Design the motor-side half of a cut-off saw's loop handle. Datum: spindle axis, x rearward, y up; the halves meet on the middle plane.

- Arm: 4 mm tang on that plane, 8.1 mm holes at (-80, 20), (-80, 86).
- Hand: centred at (-171, 112), grip leaning 29 degrees.
- Switch 30 x 20 x 20 at (-144, 122); trigger, 14 wide, pivot (-120, 120); lock-off button, top (-132, 162); capacitor (-80, 111).
- Cord, 7.2 mm, leaves at (-28, 126), clamped at x -48.
- Motor leads: 7 mm sleeve at (-50, 44), 6.5 off-plane.
- The other half has pilots for 3.5 x 16 screws at both tang holes and (-225, 87), (-192, 107), (-120, 22), (-78, 134); a 2.5 mm wire hook surrounds the first.

The hand pushes 100 N, or carries all 16.5 kg. 60,000 yearly.

A handle full of switchgear is easiest to wire lying open, so this half is the tray: everything is laid in, and the other half closes it. It is injection moulded in PC-ABS V0, which is tough, insulating and flame resistant. The walls are 2.5 mm, with the parting on the middle plane.

Carrying the saw pulls 165 N about 91 mm from the tang, or 15 Nm. Over the 66 mm between the tang's holes that is 230 N each. Bosses 7.6 mm across enter those holes, so plastic shoulders take the load and the screws only clamp.

Posts and ribs locate the switch, the trigger's pivot and stop, the button's guide, both springs and the capacitor. Two posts and a rib take the cord's clamp, and a slot grips the lead sleeve. A rib bears the hook's tail.

This half takes the screw heads, in deep recesses that end 5 mm from the parting, so short 16 mm screws reach the other half. Raised ribs on the grip help a gloved hand.

The part in CadQuery (millimetres):

```python
"""Left handle."""

import math
import cadquery as cq

MODULE = 1
HELIX = 15
PINION_TEETH = 12
GEAR_TEETH = 76
CENTRES = MODULE * (PINION_TEETH + GEAR_TEETH) / 2 / math.cos(math.radians(HELIX))
WEB = 2
DRAFT = 1.5
LEAD_Z = -6.5
LEAD_SLEEVE = 7
TANG_SCREWS = [(-80, 20), (-80, 86)]
ELBOW, GRIP_LEAN, HANDLE_HALF, HANDLE_WALL, HANDLE_BACK = (-226, 36), 29, 15.5, 2.5, -50
GRIP_ROWS = [(0, 27, 57, 16.5, 9), (34, 25, 62, 17, 12), (68, 23, 64, 17.5, 12), (102, 21, 62, 18, 11), (136, 18, 56, 18, 10), (170, 8, 42, 17.5, 10)]  # x, bottom, top, half width, edge radius
TRIGGER_PIVOT, TRIGGER_W, TRIGGER_PULL, TRIGGER_TOP, TRIGGER_SPRING, SILL = (133, 22), 14, 6, 19, 86, 13.5
SWITCH_AT, SWITCH_SIZE, SWITCH_HOLES = (113, 35.25), (30, 20, 20), [(-11, 5.5), (11, -5.5)]  # two-pole power tool switch
BUTTON_X = 143.5
BUTTON_PEG = 33
BUTTON_FOOT = 25
SMALL_SPRING = (6, 0.6, 14)  # outside, wire, fitted length
CORD_D = 7.2
CORD_Y = 126
CORD_EXIT = -28
CLAMP_X = -48
CLAMP_SPAN = 15
CAPACITOR_AT = (-80, 111)
HOOK_WIRE = 2.5
HOOK_TAIL = 5.3
HOOK_LEAN = 18.5


def polar(r, angle, about=(0, 0)):
    return (about[0] + r * math.cos(math.radians(angle)), about[1] + r * math.sin(math.radians(angle)))


def on_grip(x, y):
    return polar(y, GRIP_LEAN + 90, polar(x, GRIP_LEAN, ELBOW))


def place(at, angle=0):
    return cq.Location((at[0], at[1], 0), (0, 0, 1), angle)


MOTOR_LEAN = 3 * 360 / GEAR_TEETH  # three teeth behind the top of the gear
MOTOR_Y = polar(CENTRES, 90 - MOTOR_LEAN)[1]
HANDLE_SCREWS = [on_grip(26, 44), on_grip(64, 46), (-120, 22), (-78, 134)]
GRIP = place(ELBOW, GRIP_LEAN)
HOOK = place(HANDLE_SCREWS[0], GRIP_LEAN + HOOK_LEAN)


def outline(*corners):
    """A polygon through (x, y) or (x, y, corner radius)."""
    turn = sum(a[0] * b[1] - a[1] * b[0] for a, b in zip(corners, corners[1:] + corners[:1]))
    points = [cq.Vector(c[0], c[1], 0) for c in corners][:: 1 if turn > 0 else -1]
    face = cq.Face.makeFromWires(cq.Wire.makePolygon(points, close=True))
    for corner in corners:
        if len(corner) > 2:
            at = cq.Vector(corner[0], corner[1], 0)
            vertex = min(face.Vertices(), key=lambda v: (v.Center() - at).Length)
            face = face.fillet2D(corner[2], [vertex])
    return face


def disc(r, at=(0, 0)):
    return cq.Face.makeFromWires(cq.Wire.makeCircle(r, cq.Vector(at[0], at[1], 0), cq.Vector(0, 0, 1)))


def box(x0, y0, x1, y1):
    return outline((x0, y0), (x1, y0), (x1, y1), (x0, y1))


def prism(face, z0, z1, draft=0):
    """The shape from z0 to z1, narrowing by the draft."""
    face = face.moved(cq.Location((0, 0, z0)))
    height = abs(z1 - z0)
    narrowing = height * math.tan(math.radians(draft))
    edges = face.Edges()
    if len(edges) == 1:  # a disc
        r = edges[0].radius()
        return cq.Solid.makeCone(r, r - narrowing, height, face.Center(), cq.Vector(0, 0, z1 - z0))
    if draft >= 0:
        return cq.Solid.extrudeLinear(face, cq.Vector(0, 0, z1 - z0), draft)
    start = face.outerWire()
    end = start.offset2D(-narrowing, "intersection")[0]
    return cq.Solid.makeLoft([start, end.moved(cq.Location((0, 0, z1 - z0)))])


def group(shapes):
    return cq.Workplane("XY").add(list(shapes))


def grip_form(inset):
    """Half the grip, lofted through its rows."""
    rows = []
    for x, y0, y1, half, r in GRIP_ROWS:
        y0, y1, half, lean = y0 + inset, y1 - inset, half - inset, 1
        row = outline((y0, -2), (y1, -2), (y1 - lean, half, r - inset), (y0 + lean, half, r - inset))
        rows.append(row.outerWire().moved(cq.Location(cq.Plane.named("YZ", (x, 0, 0)))))
    grip = cq.Workplane(obj=cq.Solid.makeLoft(rows)).intersect(
        prism(box(abs(inset) + 0.01, -10, GRIP_ROWS[-1][0] - abs(inset) - 0.01, 80), -2, 20, DRAFT)
    )
    if not inset:
        grip = grip.faces("<X or >X").edges().filter(lambda e: e.Center().z > -1).chamfer(1.5)
    return grip.val().moved(GRIP)


def loop_form(inset):
    """Half the strut, foot and switch case."""
    loop = outline((*on_grip(1, 0), 6), (HANDLE_BACK, -2, 8), (HANDLE_BACK, 110, 4), (CORD_EXIT, 110, 6), (CORD_EXIT, 141, 6), (-100, 149, 40), (*on_grip(71, 50), 6), (*on_grip(74, SILL), 4), (*on_grip(128, SILL), 10),
                   (-100, 96, 14), (-100, 31, 12), (*on_grip(13.5, 5), 5), (*on_grip(14.5, 48), 5), (*on_grip(1, 48), 5))
    if inset:
        loop = cq.Face.makeFromWires(loop.outerWire().offset2D(-inset, "arc")[0])
    body = cq.Workplane(obj=prism(loop, -1, HANDLE_HALF - inset, DRAFT).clean())
    return body.faces(">Z").edges().fillet(4 - inset).val()


# Outside of the handle half that takes the screws' heads, with the parting on z = 0
ribs = []  # grip ribs and the raised panel over them
for y0, y1, x1 in ((30, 27, 66), (33, 31, 70), (36.5, 35, 74), (40, 39.5, 78)):
    ribs.append(prism(outline((27, y0), (48, (y0 + y1) / 2 + 1, 150), (x1, y1), (x1, y1 + 1.4), (48, (y0 + y1) / 2 + 2.4, 150), (27, y0 + 1.4)).moved(GRIP), 0, 20))
ribs.append(prism(outline((34, 43), (92, 43, 2), (92, 50, 2), (60, 52), (55, 47), (45, 51), (34, 46)).moved(GRIP), 0, 20))

outside = (
    cq.Workplane(obj=grip_form(0))
    .union(loop_form(0))
    .union(cq.Workplane("XY").union(group(ribs)).intersect(grip_form(-0.5)))
    .cut(group(prism(disc(3.9, at), 20, 5, 1) for at in HANDLE_SCREWS + TANG_SCREWS))
    .intersect(cq.Workplane("XY").box(300, 200, 30, centered=False).translate((-270, -20, 0)))
)

# Inside of the handle half
hook = outline((-3, 3), (1, 3), (11, 27, 4), (11, 45, 2), (-3, 45))
inside = (
    cq.Workplane(obj=grip_form(HANDLE_WALL))
    .union(loop_form(HANDLE_WALL))
    .cut(prism(outline((-3, 0), (3, 1.3), (13.3, 25), (13.3, 47.3), (-3, 47.3)).moved(GRIP), -3, 20, -1))
    .union(prism(hook.moved(GRIP), -1, HANDLE_HALF - 3, DRAFT))
    .union(prism(box(80.5, SILL - 2, 131, SILL + 4).moved(GRIP), -1, TRIGGER_W / 2 + 0.4, 1))
    .union(prism(box(BUTTON_X - 4.8, 48, BUTTON_X + 4.8, 58).moved(GRIP), -1, 2.3))
    .union(prism(box(HANDLE_BACK - 6, 7.8, HANDLE_BACK + 2, 97.2), -1, WEB))
    .union(prism(box(HANDLE_BACK - 6, MOTOR_Y - LEAD_SLEEVE / 2, HANDLE_BACK + 2, MOTOR_Y + LEAD_SLEEVE / 2), -1, LEAD_SLEEVE / 2 - LEAD_Z, 2))  # grips the sleeve of the motor leads
    .union(cq.Workplane("YZ", origin=(CORD_EXIT, CORD_Y, 0)).circle(6).extrude(4, both=True))
)

posts = []  # shape, level of its end, any hollow in it
for at in HANDLE_SCREWS:
    posts += [(disc(3.9, at), 0), (disc(5.9, at), HOOK_WIRE / 2 + 0.1)]
for at in TANG_SCREWS:
    posts += [(disc(6, at), WEB), (disc(3.8, at), 0.3)]
posts.append((box(-16, -HOOK_TAIL - 2.8, -10.5, -HOOK_TAIL + 2.8).moved(HOOK), 0))  # bears the chain hook

peg, stop = (BUTTON_X + 1, BUTTON_PEG), polar(38, 180 - TRIGGER_PULL, polar(TRIGGER_TOP + 2 - TRIGGER_PIVOT[1], 90 - TRIGGER_PULL, TRIGGER_PIVOT))
on = [(disc(2.3, TRIGGER_PIVOT), 0), *[(box(-5, -1, 5, 1).moved(place(TRIGGER_PIVOT, a)), TRIGGER_W / 2 + 0.3) for a in (0, 90)]]
on += [(disc(1.5, peg), 0), (disc(2.6, peg), 2.3), (box(0, -1, 7, 1).moved(place(peg)), 2.3)]  # guides the button
on += [(disc(2, stop), 0), (box(-1, 0, 1, 9).moved(place(stop)), 3.5)]  # stops the trigger
for x, y in SWITCH_HOLES:
    at = (SWITCH_AT[0] + x, SWITCH_AT[1] + y)
    on += [(disc(2.6, at), SWITCH_SIZE[2] / 2 + 0.05), (disc(1.5, at), 5)]
for x, y, way in ((TRIGGER_SPRING, TRIGGER_TOP - 2 + SMALL_SPRING[2], 1), (BUTTON_X, BUTTON_FOOT - SMALL_SPRING[2], -1)):  # spring pockets
    cup = box(x - 5.2, y + 2 * way, x + 5.2, y - 5 * way)
    on += [(cup, 0, box(x - 3.3, y, x + 3.3, y - 6 * way)), (box(x - 4, y - 3 * way, x + 4, y - 5 * way), 3.3)]
posts += [(shape.moved(GRIP), z, *[hollow.moved(GRIP) for hollow in hollows]) for shape, z, *hollows in on]

x, y = CAPACITOR_AT
posts += [(box(x - 11, y - 6.2, x + 11, y + 6.2), 3, box(x - 9.2, y - 4.4, x + 9.2, y + 4.4)), (box(x - 1, y - 5, x + 1, y + 5), 7.1)]
clamp_screws = [(CLAMP_X, CORD_Y + s * CLAMP_SPAN / 2) for s in (-1, 1)]
posts += [(disc(3.7, at), 0) for at in clamp_screws] + [(box(CLAMP_X - 1, CORD_Y - 5, CLAMP_X + 1, CORD_Y + 5), CORD_D / 2 - 0.5)]

post_solids = []
for shape, z, *hollows in posts:
    post = prism(shape, z, 20, -0.6)
    for hollow in hollows:
        post = post.cut(prism(hollow, z, 20, 0.6))
    post_solids.append(post)

hook_tail = cq.Workplane("YZ", origin=(-14, -HOOK_TAIL, 0)).circle(HOOK_WIRE / 2 + 0.1).extrude(5, both=True)
pilots = [prism(disc(1.45, at), -1, 12.5, 0.5) for at in clamp_screws]
pilots += [prism(disc(2, at), -1, 5, 1) for at in HANDLE_SCREWS + TANG_SCREWS]

inside = inside.cut(group(post_solids)).union(hook_tail.val().moved(HOOK)).union(group(pilots))

result = outside.cut(inside).mirror("XY")
```
